Two posts stand on the side plate of a belt-driven shoulder joint, 55 apart. Each carries a loose roller, 13 across, just inside a run of the belt, to catch it if it goes slack. Please design the piece that ties the posts' free ends together and keeps the rollers on.

From the plate's outer face, the belt lies between 12 and 37, the pulleys' rims reach 40, and the posts end at 42. The posts are 9 mm tubes, and an M5 × 55 screw runs down each into the plate, which is threaded 10 deep. Screw heads are 8.5 across.

The only load is the slap of a slack belt; allow 50 N at either post. The piece has to come off for a belt change. We need four a year.

A flat bar does this, cut by laser from 4 mm 6061 sheet with no further shaping. It lies on the posts' ends, 2 mm above the pulleys' rims and 5 above the belt.

The M5 × 55 screws fix the thickness within narrow limits. Through 4 of bar and 42 of post they leave 9 mm in the plate's 10 mm thread.

Between the posts the bar is 11 wide. Round each 5.5 hole it grows to a lobe, a 16 mm square set at 45° with rounded corners. The lobe reaches at least 8 from the hole's centre, so it covers the roller's 6.5 radius all round and the roller can't climb off. It also seats the whole screw head.

Two screws free it for a belt change. At 50 N stress plays no part.

The model, in build123d:

```python
"""Spreader bar. z = 0 is its underside, which lies on the posts' ends, 42 from the plate's outer face."""

import math
from collections import namedtuple
from build123d import *

CLEAR = {3: 3.4, 4: 4.5, 5: 5.5, 6: 6.6, 8: 9}
IDLER = (112, 27.5)
IDLER_BAR_W, IDLER_BAR_T, IDLER_LOBE = 11, 4, 16
UP = (0, 0, 1)
Drilling = namedtuple("Drilling", "at along d depth point tap thread sink ream", defaults=(False, 0, 0, 0, False))


def at_z(points, z):
    return [(x, y, z) for x, y in points]


def through(points, along, d, depth, sink=0):
    return [Drilling(p, along, d, depth, sink=sink) for p in points]


def half_section(points):
    with BuildSketch(Plane.XZ) as section:
        Polygon(*points, align=None)
    return section.sketch


def drills(holes):
    """The metal that a list of holes takes away."""
    tools = []
    for h in holes:
        r = h.d / 2
        wall = [(h.sink / 2, 0), (r, h.sink / 2 - r)] if h.sink else [(h.tap / 2, 0), (h.tap / 2, h.thread)] if h.tap else [(r, 0)]
        if h.tap and h.thread < h.depth:
            wall += [(r, h.thread)]
        if not h.tap or h.thread < h.depth:
            wall += [(r, h.depth)]
        tip = h.depth + (r / math.tan(math.radians(59)) if h.point == "cone" else 0)
        with BuildPart() as tool:
            revolve(half_section([(0, 0), *wall, (0, tip)]), axis=Axis.Z)
        tools.append(Plane(h.at, z_dir=h.along).location * tool.part)
    return tools


IDLER_BAR_HOLES = [(-IDLER[1], 0), (IDLER[1], 0)]


def spreader_outline():
    with BuildSketch() as outline:
        Rectangle(2 * IDLER[1], IDLER_BAR_W)
        with Locations(*IDLER_BAR_HOLES):
            RectangleRounded(IDLER_LOBE, IDLER_LOBE, 4, rotation=45)
    return outline.sketch


with BuildPart() as bar:
    extrude(spreader_outline(), amount=IDLER_BAR_T)
    add(drills(through(at_z(IDLER_BAR_HOLES, 0), UP, CLEAR[5], IDLER_BAR_T)), mode=Mode.SUBTRACT)

result = bar.part
```
